Design the upper plate of a folding quadcopter's frame, 30 mm above a matching floor, with positions from the rotors' centre, x left and y aft, in mm. M4 arm pivots pass at (±27, -194.5) and (±86, -95), locks at (±60.6, -199.5), (±104, -66.2) and (±85.8, -61), M3 stops at (±35.5, -173.5) and a cover post at (0, 40); five walls take 2.9 mm tapping screws at radius 67 mid-wall and 68.5 at ±34°, about (0, 5) facing 10°, 90°, 170° and about (±30, -92) facing -63°, -117°. It carries a 32 x 46 flight controller at (0, -50), a receiver at (-42, -124) and a compass mast at (0, -178), leaves the power plugs below reachable between x = ±20 and ±43, y = -92 and -24, lets signal leads up near the tail, and shares 20 N of lift from each rotor; 1,000 a year.

With no landing gear on it, this plate mainly closes the box round the arms, so 1.52 mm aluminium 6061-T6 sheet is enough. Laser cutting suits a flat part with many holes at this volume. The arm holes are drilled in a jig, since they must line up with those in the floor 30 mm below.

Two windows of 30 x 76 mm lie over the power plugs, with 8 mm corner radii to spread the stress. They leave a strip 40 mm wide between them, which carries the 32 mm flight controller, and they remove about 18 g. A 25 mm hole near the tail takes a bushing for the signal leads, so that no wire rubs on a cut edge. The area ahead of the windows stays whole for the receiver, the mast and the front arm bolts.

The model, in FreeCAD:

```python
"""Top plate."""

import math
import FreeCAD as App
import Part
from FreeCAD import Vector

FRONT_PIVOT = (27, -194.5)
FRONT_HEADING = -8.5
REAR_PIVOT = (86, -95)
REAR_HEADING = 58
REAR_FOLD = 32.3
LOCK_PITCH = 34
LOCK_HOLE_D = 4.2
INSERT_W = 11
SPACER_D, FOLD_STOP_ALONG = 6, 21  # spacers between the plates; each stops a folded front arm by the insert, INSERT_W wide, that sticks out of the arm's inner end
M3_CLEAR = 3.4
M4_FIT = 4.1
PLATE_T = 1.52
TAIL_Y, TAIL_R, TAIL_END = 5, 72, -28
PLATE_CORNERS = [(118, -63, 4), (96, -128, 6), (62, -164, 8), (93, -178, 4), (80, -216, 6)]  # x, y, radius
PLATE_NOSE_Y, WAIST_R = -207, 10
TAIL_HOLE_Y, TAIL_HOLE_D = 12, 25
WINDOW, WINDOW_AT, WINDOW_CORNER = (30, 76), (35, -59), 8  # over the board's plugs; they take back some of the aluminium's weight
WALL_BOSS_R = (67, 68.5)
WALL_HALF_ANGLE = 34
TAIL_WALL_STEP, FRONT_WALL_CENTRE, FRONT_WALL_FACING = 80, (30, -92), -63
CANOPY_POST_Y = 40


def polar(r, angle, centre=(0, 0)):
    return centre[0] + r * math.cos(math.radians(angle)), centre[1] + r * math.sin(math.radians(angle))


def arm_at(side, pivot, heading):
    return (side * pivot[0], pivot[1]), heading if side > 0 else 180 - heading


SIDES = (-1, 1, 1, -1)
ARMS = [arm_at(s, FRONT_PIVOT, FRONT_HEADING) for s in SIDES[:2]] + [arm_at(s, REAR_PIVOT, REAR_HEADING) for s in SIDES[2:]]
LOCKS = [polar(LOCK_PITCH, heading, pivot) for pivot, heading in ARMS]
FOLDED_LOCKS = [polar(LOCK_PITCH, heading + s * REAR_FOLD, pivot) for s, (pivot, heading) in zip(SIDES[2:], ARMS[2:])]
ARM_HOLES = [(M4_FIT, [pivot for pivot, _ in ARMS]), (LOCK_HOLE_D, LOCKS + FOLDED_LOCKS)]  # in both plates
WALLS = [((0, TAIL_Y), 90 + k * TAIL_WALL_STEP) for k in (-1, 0, 1)] + [
    ((s * FRONT_WALL_CENTRE[0], FRONT_WALL_CENTRE[1]), -90 + s * (90 + FRONT_WALL_FACING)) for s in (1, -1)]
WALL_BOSSES = [(WALL_BOSS_R[abs(k)], k * WALL_HALF_ANGLE) for k in (-1, 0, 1)]
WALL_SCREWS = [polar(r, facing + angle, centre) for centre, facing in WALLS for r, angle in WALL_BOSSES]
FOLD_STOPS = [(s * (FRONT_PIVOT[0] + (INSERT_W + SPACER_D) / 2), FRONT_PIVOT[1] + FOLD_STOP_ALONG) for s in SIDES[:2]]


def both_sides(corners):
    return [*corners, *((-x, y, r) for x, y, r in corners[::-1])]


def round_corners(solid, corners, thickness):
    for x, y, r in corners:
        middle = Vector(x, y, thickness / 2)
        edge = min(solid.Edges, key=lambda e: e.CenterOfMass.distanceToPoint(middle))
        solid = solid.makeFillet(r, [edge])
    return solid


def plate_blank(thickness):
    waist = polar(TAIL_R, TAIL_END, (0, TAIL_Y))
    corners = [(*waist, WAIST_R), *PLATE_CORNERS]
    points = [c[:2] for c in corners] + [(0, PLATE_NOSE_Y)] + [(-x, y) for x, y, _ in corners[::-1]]
    sides = Part.makePolygon([Vector(x, y, 0) for x, y in points])
    tail = Part.Arc(Vector(-waist[0], waist[1], 0), Vector(0, TAIL_Y + TAIL_R, 0), Vector(waist[0], waist[1], 0))
    outline = Part.Wire(sides.Edges + [tail.toShape()])
    blank = Part.Face(outline).extrude(Vector(0, 0, thickness))
    return round_corners(blank, [*both_sides(corners), (0, PLATE_NOSE_Y, 3 * WAIST_R)], thickness)


def frame_plate(thickness, holes):
    """Both plates share their outline, the tail hole, the wall screws, and the arms' pivot and lock holes."""
    drills = []
    for d, places in [(TAIL_HOLE_D, [(0, TAIL_HOLE_Y)]), (M3_CLEAR, WALL_SCREWS + FOLD_STOPS), *ARM_HOLES, *holes]:
        for x, y in places:
            drills.append(Part.makeCylinder(d / 2, thickness + 2, Vector(x, y, -1)))
    return plate_blank(thickness).cut(drills)


plate = frame_plate(PLATE_T, [(M3_CLEAR, [(0, CANOPY_POST_Y)])])
for s in (1, -1):
    corner = Vector(s * WINDOW_AT[0] - WINDOW[0] / 2, WINDOW_AT[1] - WINDOW[1] / 2, -1)
    window = Part.makeBox(WINDOW[0], WINDOW[1], PLATE_T + 2, corner)
    upright = [e for e in window.Edges if abs(e.Length - (PLATE_T + 2)) < 1e-6]
    plate = plate.cut(window.makeFillet(WINDOW_CORNER, upright))

result = plate
Part.show(result)
```
